Job: the hinge pin of a robot's sprung wheel arm, close to floors that are mopped daily.

Distances from the middle of the hinge, along the pin, in mm:
- The arm's two ears, with 10 mm holes, lie from 19.96 to 23 on each side.
- Two acetal bushes in the fixed block, bore 10, lie from 9.7 to 19.7 on each side.
- The arm swings about 5 degrees each way, many times a day.
- Each ear can press across the pin with 250 N, when the wheel carries half the robot's weight.
- The pin must not creep out, yet a technician must be able to draw it with hand tools.
- Two thousand are needed a year.

Plastic bushes wear quickly on a rough or rusty pin. This one is stainless 303, which also turns easily, and it is ground to 9.96 mm for a smooth surface and 0.04 mm of play in the 10 mm holes.

Each ear presses about 6.8 mm outside the middle of its bush. 250 N there bends the pin with 1.7 N m, or some 18 MPa, so the bushes' bore and not strength sets the diameter.

It is held by a groove at each end, 8 mm across and 1.05 mm wide, for a standard snap-on retaining washer. The grooves start 23.2 mm from the middle, 0.2 mm outside the ears. They lie beyond the loaded length, so they do not weaken it. At 53 mm long, the pin keeps 2.25 mm of metal outside each groove. Both ends have a 0.5 mm chamfer to enter the bushes.

The part in CadQuery (millimetres):

```python
"""Pivot pin."""

import cadquery as cq

ARM_W = 46
PIVOT_D = 10
SIDES = (-1, 1)
LEAD_IN = 0.5
CLIP_GROOVE, CLIP_X, PIN_L, PIN_D = (8, 1.05), ARM_W / 2 + 0.2, 53, PIVOT_D - 0.04  # DIN 6799, size 8

pin = cq.Workplane("XY").cylinder(PIN_L, PIN_D / 2).edges("%CIRCLE").chamfer(LEAD_IN)

for side in SIDES:  # grooves for the clips
    groove = (
        cq.Workplane("XY", origin=(0, 0, side * (CLIP_X + CLIP_GROOVE[1] / 2)))
        .circle(PIN_D)
        .circle(CLIP_GROOVE[0] / 2)
        .extrude(CLIP_GROOVE[1] / 2, both=True)
    )
    pin = pin.cut(groove)

result = pin
```
